- Job: join the tube ends of a radiator core to a plastic tank, and hold the tank on.
- Datum: the middle of the plane where the fins end; up is toward the tank.
- 65 flat tubes, 16 x 2 with round edges, stand at a pitch of 10 along x, centred. They end at 9 above the datum, and two side lugs, 10 wide, braze on at 3.6, centred near x ±326.
- The tank's foot is a flat ledge, 677.6 x 42.1, with corner radius 10.3 and 2 thick. The tank's wall rises from it, 672.8 x 37.3 outside.
- A rubber ring, 3.4 wide and 2.7 high, lies under the ledge and must be squeezed to 2.0.
- Coolant at 145 kPa lifts the tank with 3.7 kN.
- The tubes are bare 3003 aluminium; the core is joined in a furnace at about 600 °C, before tank and rubber are fitted.
- 60,000 a year, two in each radiator.

One piece has to be brazed to the tubes and later clamp a plastic tank, so I make it a tray of 3003 brazing sheet with a ring of tabs. It is blanked, drawn and restruck; then the slots are pierced and the rim is notched.

The sheet is 2 mm because the furnace leaves it soft. Even so, local bending on test is the point to prove on the first cores.

Slots of 16.1 x 2.1 leave 0.05 a side for the braze. They sit in a deck raised 3.6. Round it runs a groove 5 wide at its floor, which takes the rubber ring and locates the ledge. Its inner wall leans 30° and its radii are 1.5, to suit drawing.

The 136 tabs are 7 wide. Bent over the ledge, they each take 3,700 / 136 = 27 N from the pressure, and finish 8 above the underside.

CAD program (FreeCAD, mm):

```python
"""Header."""

from math import cos, pi, radians, sin, sqrt, tan
import FreeCAD as App
import Part
from FreeCAD import Vector

TUBES = 65
PITCH = 10
CORE_D = 16
TUBE_T = 2
BRAZE_GAP = 0.05  # a side; the tube ends are expanded in their slots to this gap, but drawn straight
HEADER_L, HEADER_H, TAB_W = 682, 8, 7
HEADER_W, HEADER_R = 46.5, 12.5
PLATE, PLATE_R = 2, 1.5  # thickness, which carries the pressure when soft from the furnace, and inside radius
GROOVE, GROOVE_SLOPE = 5, 30  # the gasket groove's width, and the lean of its inner wall
TAB_R, TAB_REACH = 0.4, 4.3
RIM_H = HEADER_H - PLATE - TAB_R
DECK = RIM_H - PLATE  # rise of the slotted deck, level with the rim
TUBE_X = [(i - (TUBES - 1) / 2) * PITCH for i in range(TUBES)]
FIN_X = [(i - TUBES / 2) * PITCH for i in range(TUBES + 1)]

ORIGIN, Z = Vector(0, 0, 0), Vector(0, 0, 1)


def face(*runs):
    """A face bounded by single points and three-point arcs, joined in turn by straight lines."""
    edges = []
    for run, following in zip(runs, runs[1:] + runs[:1]):
        if len(run) == 3:
            edges.append(Part.Arc(*run).toShape())
        edges.append(Part.LineSegment(run[-1], following[0]).toShape())
    return Part.Face(Part.Wire(edges))


def bend(centre, r, start, end):
    """Three points on an arc in the XZ plane, its angles measured from x towards z."""
    angles = [radians(a) for a in (start, (start + end) / 2, end)]
    return [centre + Vector(r * cos(a), 0, r * sin(a)) for a in angles]


crimped = True

# A tray with a gasket groove, a slotted deck and a ring of tabs. The slots have no collars

# Section of the tray from the axis of a corner (x = 0) out to the rim
outer_r = PLATE_R + PLATE
setback = tan(radians(45 - GROOVE_SLOPE / 2))  # from a bend's sharp corner to its tangent point, per radius
wall_x = HEADER_R - PLATE - GROOVE  # foot of the groove's inner wall
rim_bend = Vector(HEADER_R - outer_r, 0, outer_r)
floor_bend = Vector(wall_x + PLATE_R * setback, 0, outer_r)
deck_bend = Vector(
    wall_x - outer_r * setback - DECK * tan(radians(GROOVE_SLOPE)), 0, DECK - PLATE_R
)
section = face(
    [Vector(HEADER_R, 0, RIM_H)],
    bend(rim_bend, outer_r, 0, -90),
    bend(floor_bend, outer_r, -90, GROOVE_SLOPE - 180),
    bend(deck_bend, PLATE_R, GROOVE_SLOPE, 90),
    [Vector(0, 0, DECK)],
    [Vector(0, 0, RIM_H)],
    bend(deck_bend, outer_r, 90, GROOVE_SLOPE),
    bend(floor_bend, PLATE_R, GROOVE_SLOPE - 180, -90),
    bend(rim_bend, PLATE_R, -90, 0),
    [Vector(HEADER_R - PLATE, 0, RIM_H)],
)

# Each corner, with the straight side that leads up to it
corner_x, corner_y = HEADER_L / 2 - HEADER_R, HEADER_W / 2 - HEADER_R
border = []
for angle, x, y, length in (
    (0, corner_x, corner_y, 2 * corner_y),
    (90, -corner_x, corner_y, 2 * corner_x),
    (180, -corner_x, -corner_y, 2 * corner_y),
    (270, corner_x, -corner_y, 2 * corner_x),
):
    for piece in (section.revolve(ORIGIN, Z, 90), section.extrude(Vector(0, -length, 0))):
        border.append(piece.rotated(ORIGIN, Z, angle).translated(Vector(x, y, 0)))

deck = Part.makeBox(2 * corner_x, 2 * corner_y, PLATE, Vector(-corner_x, -corner_y, DECK))
tray = deck.multiFuse(border).removeSplitter()

bend_r = TAB_R + PLATE
if crimped:
    c = sqrt(0.5)
    profile = face(
        [Vector(0, 0, 0), Vector(0, bend_r * (1 - c), bend_r * c), Vector(0, bend_r, bend_r)],
        [Vector(0, TAB_REACH, bend_r)],
        [Vector(0, TAB_REACH, TAB_R)],
        [Vector(0, bend_r, TAB_R), Vector(0, bend_r - TAB_R * c, TAB_R * c), Vector(0, PLATE, 0)],
    )
else:
    tab_h = pi / 2 * (TAB_R + PLATE / 2) + TAB_REACH - bend_r
    profile = face(
        [Vector(0, 0, 0)],
        [Vector(0, PLATE, 0)],
        [Vector(0, PLATE, tab_h)],
        [Vector(0, 0, tab_h)],
    )
tab = profile.translated(Vector(-TAB_W / 2, 0, 0)).extrude(Vector(TAB_W, 0, 0))


def tab_rows(angles, xs, y):
    """A row of tabs on the rim at the given y, turned about z by each of the angles."""
    return [
        tab.translated(Vector(x, y, RIM_H)).rotated(ORIGIN, Z, a)
        for a in angles
        for x in xs
    ]


along = tab_rows((0, 180), FIN_X, -HEADER_W / 2)
across = tab_rows((90, 270), (-PITCH / 2, PITCH / 2), -HEADER_L / 2)

slot_r = TUBE_T / 2 + BRAZE_GAP
slot_end = CORE_D / 2 + BRAZE_GAP
slot_y = slot_end - slot_r
slot = face(
    [Vector(slot_r, slot_y, DECK), Vector(0, slot_end, DECK), Vector(-slot_r, slot_y, DECK)],
    [Vector(-slot_r, -slot_y, DECK), Vector(0, -slot_end, DECK), Vector(slot_r, -slot_y, DECK)],
).extrude(Vector(0, 0, PLATE))
slots = [slot.translated(Vector(x, 0, 0)) for x in TUBE_X]

header = tray.cut(slots).fuse(along + across).removeSplitter()

result = header
Part.show(result)
```
